Fork at the end of a robot's forearm; 500 a year. Datum: tilt axis (y) crossing arm axis (x, rearward).

- Tool head: 168 wide, tilts ±130°. Bearings 90 × 125 × 18 at y ±92 to ±110, seals 110 × 7 inboard. Its tool disc is 200 across, face 200 from the datum.
- Gear shafts, left, in oil: bearings 62 × 16, 47 × 14, 35 × 11, flush with y −108, at x 109.5, 200.75, 275.75.
- Motor: x 346.25, 96 square, 210 long, flange at y −89, pilot 60, four M6 on 106.
- Covers at y −139 and 125: M8 at (x, z) (−69, ±69), (92, ±97.5), (255, ±92.5), (448, ±71.5). Two 6 mm pins place the left cover, at (−22, 95) and (161, −97.5).
- Arm tube: face x 752.5, bore 150, twelve M12 on 206. A 10 mm pin at (y, z) (103, 0) clocks it; the first screw lies 15° from the pin.
- Cable grommet: 60 hole, rear face x 685.

Load: 155 kg, 400 ahead of the datum; drive peak 1,850 N m.

One casting holds both tilt bearing seats in line, which a bolted fork would not. Ductile iron gives stiff seats and takes the shocks; cores form the fork and the motor's room.

The cheeks stand 172 mm apart, 2 mm clear of the head each side. Tilted to 130°, the disc's edge reaches 200 cos 50° + 100 sin 50° = 205 mm back. The fork's root lies at 203 in the middle, so it slopes away above and below.

The left cheek has a 22 mm floor for the bearings and a gear room 31 mm deep, closed by the cover. The motor lies across the arm behind the fork, from y −89 to 121, just inside the right cover. Both tilt seats are bored in one holding.

The neck's wall thins to 12 mm, and a 16 mm web across it holds the grommet. At the arm tube the load makes 1,520 N × 1.15 m = 1.75 kN m. A 5 mm spigot centres the joint, and the worst screw gains only 2.8 kN.

The part in build123d (millimetres):

```python
"""Wrist housing."""

import math
from bisect import bisect
from functools import cache
from itertools import accumulate
from typing import NamedTuple
from build123d import *

UPPER_LENGTH = 1392.5
STOCK = 3  # machining stock on castings
DRAFT = 1.5
LEAD_IN = 0.8
EDGE_BREAK = 0.4  # on the cut edges that a hand meets
SNUG = 0.02
WIDE_PLAY = 0.12
MESH_PLAY = {1.5: 0.09, 2.5: 0.12, 3: 0.12}
PITCH = {3: 0.5, 4: 0.7, 5: 0.8, 6: 1, 8: 1.25, 10: 1.5, 12: 1.75, 16: 2, 20: 2.5}
FINE_PITCH = {10: 1, 16: 1.5}  # oil ports to ISO 9974, and glands
TAP_DRILL = {3: 2.5, 4: 3.3, 5: 4.2, 6: 5, 8: 6.8, 10: 8.5, 12: 10.2, 16: 14, 20: 17.5}


def polar(r, angle, centre=(0, 0)):
    return centre[0] + r * math.cos(math.radians(angle)), centre[1] + r * math.sin(math.radians(angle))


def ring(d, count, start=0, centre=(0, 0)):
    return [polar(d / 2, start + 360 * k / count, centre) for k in range(count)]


def grid(across, along, centre=(0, 0)):
    return [(centre[0] + i * across / 2, centre[1] + j * along / 2) for i, j in ((1, 1), (-1, 1), (-1, -1), (1, -1))]


def both_sides(spots):
    return [*spots, *((u, -v) for u, v in reversed(spots))]


def disc(d, centre=(0, 0)):
    return [(*centre, d / 2)]


def oblong(across, along, r, centre=(0, 0)):
    return [(u, v, r) for u, v in grid(across - 2 * r, along - 2 * r, centre)]


def grown(circles, by):
    return [(u, v, r + by) for u, v, r in circles]


def corners(points):
    """The circles that round an anticlockwise polygon of (u, v) or (u, v, radius)."""
    circles = []
    for a, b, c in zip(points[-1:] + points, points, points[1:] + points[:1]):
        come, go = math.atan2(b[1] - a[1], b[0] - a[0]), math.atan2(c[1] - b[1], c[0] - b[0])
        turn = (go - come + math.pi) % math.tau - math.pi
        r = math.copysign(b[2], turn) if len(b) > 2 else 0
        circles.append((*polar(r / math.cos(turn / 2), math.degrees(come + turn / 2) + 90, b), r))
    return circles


def belt_path(circles):
    """Runs like a belt anticlockwise round circles (u, v, r), r < 0 for a hollow bend: (start, end, middle of the next arc) of each straight."""
    pairs = list(zip(circles, circles[1:] + circles[:1]))
    normals = [math.degrees(math.atan2(b[1] - a[1], b[0] - a[0]) - math.acos((a[2] - b[2]) / math.dist(a[:2], b[:2]))) for a, b in pairs]
    return [(polar(a[2], n, a), polar(b[2], n, b), polar(b[2], n + (m - n) % 360 / 2 - 180 * (b[2] < 0), b))
            for (a, b), n, m in zip(pairs, normals, normals[1:] + normals[:1])]


def belt(circles):
    if len(circles) == 1:
        return Wire([Edge.make_circle(circles[0][2], Plane(origin=circles[0][:2]))])
    path, edges = belt_path(circles), []
    for (start, end, middle), (after, _, _) in zip(path, path[1:] + path[:1]):
        edges.append(Edge.make_line(start, end))
        if math.dist(end, after) > 1e-6:
            edges.append(Edge.make_three_point_arc(end, middle, after))
    return Wire(edges)


def across(axis, at):
    return {"X": Plane.YZ.offset(at), "Y": Plane.XZ.offset(-at), "Z": Plane.XY.offset(at)}[axis[-1]]


def point(axis, at, spot=(0, 0)):
    return across(axis, at).from_local_coords(spot[:2])


def sign(way):
    return -1 if way[0] == "-" else 1


def direction(way):
    return point(way, sign(way))


def facing(way, at, spot=(0, 0), turn=0):
    """A place whose z looks that way."""
    return Plane(point(way, at, spot), x_dir=across(way, at).x_dir, z_dir=direction(way)).location * Rot(0, 0, turn)


def prism(axis, start, end, circles):
    return Solid.extrude(Face(across(axis, start) * belt(circles)), point(axis, end - start))


def tiers(axis, *levels):
    """A loft through outlines: (place along the axis, circles) or (place, circles, radius of the edge there)."""
    solid = Solid.make_loft([across(axis, at) * belt(circles) for at, circles, *_ in levels], ruled=True)
    k = "XYZ".index(axis[-1])
    for at, _, *radius in levels:
        if radius and radius[0]:
            solid = solid.fillet(radius[0], [e for e in solid.edges() if all(abs(tuple(e @ t)[k] - at) < 1e-4 for t in (0, 0.5, 1))])
    return solid


def pad(axis, start, end, circles, edge=0, draft=DRAFT):
    """A cast boss: the outline lies at its free end, and it widens toward its root by the draft."""
    return tiers(axis, (start, grown(circles, abs(end - start) * math.tan(math.radians(draft)))), (end, circles, edge))


def spun(axis, profile, centre=(0, 0)):
    """A revolve of an anticlockwise profile of (r, place along the axis) or (r, place, corner radius)."""
    half = Face(Plane.XZ * belt(corners(profile)))
    return facing("+" + axis, 0, centre) * Solid.revolve(half, 360, Axis.Z)


def section(x, y0, y1, z0, z1, n):
    """The outline across X at x, n from 2 (an ellipse) to 6 (nearly square); both halves lean in from z = 0 by the draft."""
    y, half, edges = (y0 + y1) / 2, (y1 - y0) / 2, []
    for high in (z1, z0):
        lean = math.tan(math.radians(DRAFT)) * abs(high)
        turns = [k * math.pi / 400 for k in range(401)]
        rise = [abs(math.sin(t)) ** (2 / n) if 0 < k < 400 else 0 for k, t in enumerate(turns)]
        fine = [Vector(x, y + (half - lean * r) * math.copysign(abs(math.cos(t)) ** (2 / n), math.cos(t)), high * r) for t, r in zip(turns, rise)]
        run = [0, *accumulate((b - a).length for a, b in zip(fine, fine[1:]))]
        spots = [(bisect(run, s := run[-1] * k / 12) - 1, s) for k in range(1, 12)]
        points = [fine[0], *(fine[i] + (fine[i + 1] - fine[i]) * ((s - run[i]) / (run[i + 1] - run[i])) for i, s in spots), fine[-1]]
        ways = [Vector(0, -lean, way * high).normalized() * (run[-1] / 12) for way in (1, -1)]
        edges.append(Edge.make_spline(points, ways, parameters=list(range(13)), scale=False))
    return Wire(edges)


def flowing(rows, wall=0, count=16):
    """A smooth body along X, parted at y = 0, through rows (x, y0, y1, z0, z1, n) taken at even steps."""
    steps = [b[0] - a[0] for a, b in zip(rows, rows[1:])]
    rates = [[(v - u) / h for u, v in zip(a, b)] for a, b, h in zip(rows, rows[1:], steps)]
    slopes = [rates[0], *([2 * p * q / (p + q) if p * q > 0 else 0 for p, q in zip(a, b)] for a, b in zip(rates, rates[1:])), rates[-1]]
    wires = []
    for i in range(count):
        x = rows[0][0] + sum(steps) * i / (count - 1)
        k = min(bisect([r[0] for r in rows], x), len(steps)) - 1
        t, h = (x - rows[k][0]) / steps[k], steps[k]
        _, y0, y1, z0, z1, n = ((1 + 2 * t) * (1 - t) ** 2 * a + t * (1 - t) ** 2 * h * p + t * t * (3 - 2 * t) * b + t * t * (t - 1) * h * q
                                for a, b, p, q in zip(rows[k], rows[k + 1], slopes[k], slopes[k + 1]))
        wires.append(Plane.XZ * section(x, z0 + wall, z1 - wall, wall - y1, -y0 - wall, n))
    return Solid.make_loft(wires)


def blend(builder, radius):
    """Rounds the corner where the last feature meets the casting."""
    fillet(builder.edges(Select.NEW), radius)


class Seat(NamedTuple):
    """A milled face, pocket or bore: all within the outline is cut away from top down to floor."""
    name: str
    way: str
    floor: float
    top: float
    outline: list
    mouth: float = None  # the wall has its lead-in chamfer here
    spigot: float = 0  # diameter that is left standing in the middle
    broken: bool = False  # the outer edge of the face that it leaves

    def solids(self):
        room = prism(self.way, self.floor, self.top, self.outline)
        u, v, r = self.outline[0]
        if self.spigot:
            room -= prism(self.way, self.floor, self.top, disc(self.spigot, (u, v)))
        if self.mouth is not None and len(self.outline) > 1:
            room += tiers(self.way, *((self.mouth + sign(self.way) * (out - LEAD_IN), grown(self.outline, out)) for out in (-1, LEAD_IN + 0.5)))
        elif self.mouth is not None:
            room += facing(self.way, self.mouth, (u, v)) * Pos(0, 0, -LEAD_IN - 1) * Solid.make_cone(r - 1, r + LEAD_IN + 0.5, LEAD_IN + 1.5)
        return [room]


class Holes(NamedTuple):
    """Holes from the face at `at`. kind: drill, tap, fine tap, ream, flat (a counterbore), back (one cut from behind) or mouth (the far end of a through hole);
    above: how far a rough face may stand over `at`."""
    name: str
    way: str
    at: float
    spots: list
    d: float
    depth: float
    kind: str = "drill"
    above: float = 0
    broken: float = 0  # chamfer at the mouth

    @property
    def pitch(self):
        return (FINE_PITCH if self.kind == "fine tap" else PITCH)[self.d]

    def drilled(self):
        """Diameter and depth of the drilled hole."""
        if "tap" not in self.kind:
            return self.d, self.depth
        return TAP_DRILL[self.d] if self.kind == "tap" else self.d - self.pitch, self.depth + 2 * self.pitch

    def solids(self):
        core, deep = self.drilled()
        below = [(0, -deep), (core / 2, -deep), (core / 2, -self.depth)] if "tap" in self.kind else [(0, -self.depth)]
        mouth = [(self.d / 2, -self.broken), (self.d / 2 + self.broken + self.above, self.above)] if self.broken else [(self.d / 2, self.above)]
        hole = spun("Z", [*below, (self.d / 2, -self.depth), *mouth, (0, self.above)])
        return [facing(self.way, self.at, spot) * hole for spot in self.spots]


def zero_mark(way, at, spot):
    """Each axis has two, one on each link; they stand in line at the axis's zero, where the resolver's count is set"""
    return Holes("Zero mark", way, at, [spot], 4, 3, above=2)


def machine(cuts):
    if cuts:
        add([solid for cut in cuts for solid in cut.solids()], mode=Mode.SUBTRACT)
    for seat in (cut for cut in cuts if isinstance(cut, Seat) and cut.broken):
        plane = across(seat.way, seat.floor)
        level, wall = faces().filter_by(plane).filter_by(lambda face: plane.contains(face.center(), 1e-3)), plane * belt(seat.outline)
        chamfer(level.sort_by(SortBy.AREA)[-1].outer_wire().edges().filter_by(lambda edge: wall.distance_to(edge @ 0.5) > 1e-3), EDGE_BREAK)


class Teeth(NamedTuple):
    """Involute spur teeth between two heights; one tooth stands on +x."""
    module: float
    count: int
    low: float
    high: float
    pressure: float = 20

    @property
    def tip(self):
        return self.module * (self.count + 2)

    @property
    def root(self):
        return self.module * (self.count - 2.5)

    @property
    def thinning(self):
        return MESH_PLAY[self.module] / 2

    def rim(self):
        m, pressure = self.module, math.radians(self.pressure)
        pitch = m * self.count / 2
        base, root, top = pitch * math.cos(pressure), self.root / 2, self.tip / 2
        involute = lambda a: math.tan(a) - a
        half = lambda r: math.degrees((math.pi * m / 2 - self.thinning) / 2 / pitch + involute(pressure) - involute(math.acos(min(base / r, 1))))
        foot = max(base, root)
        radii = [foot + (top - foot) * t for t in (0, 0.08, 0.25, 0.5, 0.75, 1)]
        edges = []
        for k in range(self.count):
            a, b = 360 * k / self.count, 360 * (k + 1) / self.count
            edges += [Edge.make_spline([polar(r, a - half(r)) for r in radii]), Edge.make_line(polar(top, a - half(top)), polar(top, a + half(top))),
                      Edge.make_spline([polar(r, a + half(r)) for r in radii[::-1]])]
            floor = [polar(r, t) for r, t in ((foot, a + half(foot)), (root, a + half(foot)), (root, b - half(foot)), (foot, b - half(foot)))]
            edges += [Edge.make_line(p, q) for p, q in zip(floor, floor[1:]) if math.dist(p, q) > 1e-6]
        return Solid.extrude(Pos(0, 0, self.low) * Face(Wire(edges), [belt(disc(self.root - 1))]), (0, 0, self.high - self.low))


def centres(a, b):
    return a.module * (a.count + b.count) / 2


class Motor(NamedTuple):
    side: float
    length: float
    flange: float
    pilot: float
    circle: float
    screw: int
    stator: float
    rotor: float
    stack: float
    shaft: float
    bearing: tuple  # outside, width
    seal: tuple  # outside and width of the shaft seal, DIN 3760
    nose: float  # how far the shaft stands out
    socket: tuple  # bore and depth for the pinion's shank
    pin: tuple  # diameter and length of the cross pin that carries the torque
    power_plug: int  # thread of the keyed socket for power, brake and thermistor
    elbows: bool = False  # its plugs turn their leads toward the flange

    def bolts(self, centre=(0, 0)):
        return ring(self.circle, 4, 45, centre)

    @property
    def shank(self):
        return self.socket[0] - 0.01

    @property
    def pin_out(self):
        """How far the cross pin lies in front of the flange."""
        return self.nose - 1.5 * self.pin[0]

    def pin_hole(self, through, z):
        return Holes("Pin hole", "+X", through / 2, [(0, z)], self.pin[0], through + 2, above=1)

    @property
    def wall(self):
        """Where the rear end shield begins."""
        return self.flange + self.stack + 0.2 * self.side

    @property
    def box(self):
        """Where the room for brake and resolver begins."""
        return self.wall + self.bearing[1] + 3

    def inlets(self):
        """Thread and place (y, z) of the power socket and of the resolver's."""
        return [(d, (y * self.side, self.length - 0.2 * self.side)) for d, y in ((self.power_plug, -0.12), (RESOLVER_PLUG, 0.12))]

    def inlet(self, k):
        return facing("+X", self.side / 2 + SOCKET_FOOT, self.inlets()[k][1])


SMALL = Motor(96, 210, 16, 60, 106, 6, 84, 52, 85, 20, (42, 12), (30, 7), 16, (12, 22), (4, 18), 17, True)
RESOLVER_PLUG = 12
SOCKET_FOOT = 3
DIAMOND_PINS = {10: (30, 15.5), 6: (20, 10.5)}  # length, and that of the round shank


def pin_seat(way, at, spot, d):
    """Takes a diamond pin's shank."""
    return Holes("Clocking pin seat", way, at, [spot], d, DIAMOND_PINS[d][1], "ream")


class Bearing(NamedTuple):
    bore: float
    outside: float
    width: float

    @property
    def journal(self):
        return self.bore + (SNUG if self.bore > 18 else SNUG / 2)  # m5

    @property
    def seat(self):
        return self.outside - SNUG

    def split(self):
        return self.bore + 0.42 * (self.outside - self.bore)

    def blind_seat(self, way, mouth, at):
        """The seat in a wall; a relief keeps the inner ring clear."""
        floor = mouth - sign(way) * self.width
        return [Seat("Bearing seat", way, floor, mouth + sign(way), disc(self.seat, at), mouth), Holes("Inner ring relief", way, floor, [at], round(self.split() + 3), 1, "flat")]


ROLLER_BEARING, LAY_BEARING, COVER_BEARING, HEAVY_BEARING = Bearing(15, 35, 11), Bearing(20, 47, 14), Bearing(25, 52, 15), Bearing(30, 62, 16)
ARM_TUBE_FRONT = -640
JOINT_R = 116
JOINT_PILOT = 150
JOINT_SCREWS = ring(206, 12, 15)
JOINT_PIN, TUBE_PORT_D = (103, 0), 60
WRIST_END = UPPER_LENGTH + ARM_TUBE_FRONT
CHEEK, GEAR_FLOOR, WRIST_LEFT, WRIST_RIGHT, FORK_END = 86, 108, 139, 125, 203
MOTOR_5_SEAT = 89
WRIST_OUTLINE = [(0, 0, 108), (170, 0, 107.9), (405, 0, 94), (170, 0, 107.9)]
WHEEL_5, LAST_PINION_5 = Teeth(3, 54, 112, 146, 25), Teeth(3, 19, 111, 148, 25)
SECOND_WHEEL_5, SECOND_PINION_5 = Teeth(2.5, 56, 148, 168), Teeth(2.5, 17, 146, 169)
FIRST_WHEEL_5, FIRST_PINION_5 = Teeth(1.5, 75, 126, 146), Teeth(1.5, 25, 124, 147)
MOTOR_WHEEL_5, PINION_5 = Teeth(1.5, 76, 110, 124), Teeth(1.5, 18, 109, 125)
LAST_5, SECOND_5, FIRST_5, MOTOR_5 = ((x, 0) for x in accumulate(
    centres(*pair) for pair in ((WHEEL_5, LAST_PINION_5), (SECOND_WHEEL_5, SECOND_PINION_5), (FIRST_WHEEL_5, FIRST_PINION_5), (MOTOR_WHEEL_5, PINION_5))))
WRIST_SHAFTS = [(LAST_5, HEAVY_BEARING, COVER_BEARING), (SECOND_5, LAY_BEARING, LAY_BEARING), (FIRST_5, ROLLER_BEARING, ROLLER_BEARING)]
TILT_BEARING = Bearing(90, 125, 18)
TILT_BEARING_AT = 92
TILT_SEAL = (90, 110, 7)
WRIST_SCREWS = both_sides([(448, 71.5), (255, 92.5), (92, 97.5), (-69, 69)])
WRIST_PINS = [(-22, 95), (161, -97.5)]
FORK_VENTS = [(side * 42, 0) for side in (-1, 1)]
WRIST_LUG = Holes("Dress pack thread", "-Y", -112, [(492, -62)], 6, 12, "tap")
NECK_ROWS = [(400, -116, 114, -98, 98, 3.4), (480, -112, 108, -92, 92, 3), (560, -88, 88, -84, 84, 2.2), (620, -83, 83, -83, 83, 2), (700, -84, 84, -84, 84, 2)]
NECK_WEB_FACE, NECK_WEB = 685, 16  # a web across the neck holds the grommet at the front end of the harness's twist in axis 4
WRIST_CUTS = [
    *[cut for way, face in (("-Y", -WRIST_LEFT), ("+Y", WRIST_RIGHT)) for s in [sign(way)] for cut in (
        Seat("Cover face", way, face, face + 5 * s, grown(WRIST_OUTLINE, 22), broken=True),
        Seat("Tilt bearing seat", way, s * TILT_BEARING_AT, s * (GEAR_FLOOR + 1), disc(TILT_BEARING.seat), s * GEAR_FLOOR),
        Seat("Tilt seal seat", way, s * (CHEEK - 1), s * (TILT_BEARING_AT + 1), disc(TILT_SEAL[1])),
        Holes("Cover threads", way, face, WRIST_SCREWS, 8, 18, "tap"))],
    *[cut for at, b, _ in WRIST_SHAFTS for cut in b.blind_seat("-Y", -GEAR_FLOOR, at)],
    Holes("Cover dowel holes", "-Y", -WRIST_LEFT, WRIST_PINS, 6, 11, "ream"),
    Holes("Motor 5 threads", "-Y", -GEAR_FLOOR, SMALL.bolts(MOTOR_5), 6, 25, "tap"),
    Seat("Motor 5 pilot", "-Y", 5 - MOTOR_5_SEAT, -GEAR_FLOOR - 1, disc(SMALL.pilot, MOTOR_5)),
    Seat("Motor 5 seat", "+Y", -MOTOR_5_SEAT, 5 - MOTOR_5_SEAT, oblong(102, 102, 14, MOTOR_5)),
    Seat("Spigot end", "+X", WRIST_END + 5, WRIST_END + 10, disc(260)),
    Seat("Arm tube face", "+X", WRIST_END, WRIST_END + 6, disc(270), spigot=JOINT_PILOT - WIDE_PLAY, broken=True),
    Holes("Arm tube threads", "+X", WRIST_END, JOINT_SCREWS, 12, 21, "tap"),
    pin_seat("+X", WRIST_END, JOINT_PIN, 10),
    zero_mark("-X", -122, (CHEEK + 8, 0)),
    Holes("Drain holes", "-X", FORK_END, FORK_VENTS, 9, 16),
    WRIST_LUG,
]


@cache
def wrist_outer():
    widest = [(0, 0, 124), (170, 0, 121), (405, 0, 101), (170, 0, 121)]
    end = WRIST_END + 5 + STOCK
    with BuildPart() as p:
        add(tiers("Y", (-WRIST_LEFT - STOCK, WRIST_OUTLINE), (0, widest), (WRIST_RIGHT + STOCK, grown(widest, -2.5))))
        add(flowing(NECK_ROWS, count=12))
        add(spun("X", [(0, 660), (76, 660), (92, 690, 20), (JOINT_R, 712, 16), (JOINT_R, end), (0, end)]))
        blend(p, 10)
        add(pad("Y", -50, WRIST_LUG.at, disc(20, WRIST_LUG.spots[0]), 3, 4))
    return p.part


def fork_gap():
    with BuildPart() as p:
        add(prism("Z", -140, 140, oblong(360, 2 * CHEEK, 8, (FORK_END - 180, 0))))
        add([prism("Y", 10 - CHEEK, CHEEK - 10, corners([(FORK_END - 4, s * 62), (FORK_END + 34, s * 140), (FORK_END - 4, s * 140)][::s])) for s in (-1, 1)])
        add([prism("X", 100, FORK_END - 12, corners([(s * y, s * z) for y, z in ((CHEEK - 3, 97), (CHEEK + 17, 124), (-CHEEK - 17, 124), (3 - CHEEK, 97))])) for s in (-1, 1)])  # room for the disc
        add([pad("Y", CHEEK + 2, CHEEK - 1.5, [(*polar(98, a), 5), (*polar(116, a), 5)], draft=20) for a in (152, 180, 208)], mode=Mode.SUBTRACT)  # calibration marks
    return p.part


@cache
def wrist_room():
    bath, front, rear = grown(WRIST_OUTLINE, -20.5), NECK_WEB_FACE - NECK_WEB, NECK_WEB_FACE
    web = [(TUBE_PORT_D / 2, front), (66, front, 6), (76, front - 10), (76, rear + 10), (66, rear, 6), (TUBE_PORT_D / 2, rear)]
    with BuildPart() as p:
        add(pad("Y", 140, 3 - MOTOR_5_SEAT, [(255, -62, 20), (405, 0, 73), (255, 62, 20)], 6, 0))
        add(flowing([(440, -72, 72, -66, 66, 2.4), (560, -72, 72, -70, 70, 2.1), (670, -70, 70, -70, 70, 2), (770, -62, 62, -62, 62, 2)], count=6))
        add(spun("X", web), mode=Mode.SUBTRACT)
        add(tiers("X", (FORK_END + 13, oblong(168, 124, 20)), (242, oblong(168, 190, 24)), (290, oblong(168, 176, 24))))
        add([pad("Y", s * 146, s * GEAR_FLOOR, bath, 2, 0) for s in (-1, 1)])
        add(prism("Y", -140, 140, disc(TILT_SEAL[1] - 2 * STOCK)))
        add(prism("Y", -120, 0, disc(SMALL.pilot - 2 * STOCK, MOTOR_5)))
    return p.part


with BuildPart() as p:
    add(wrist_outer())
    add(fork_gap(), mode=Mode.SUBTRACT)
    add(wrist_room(), mode=Mode.SUBTRACT)
    machine(WRIST_CUTS)

result = p.part
```
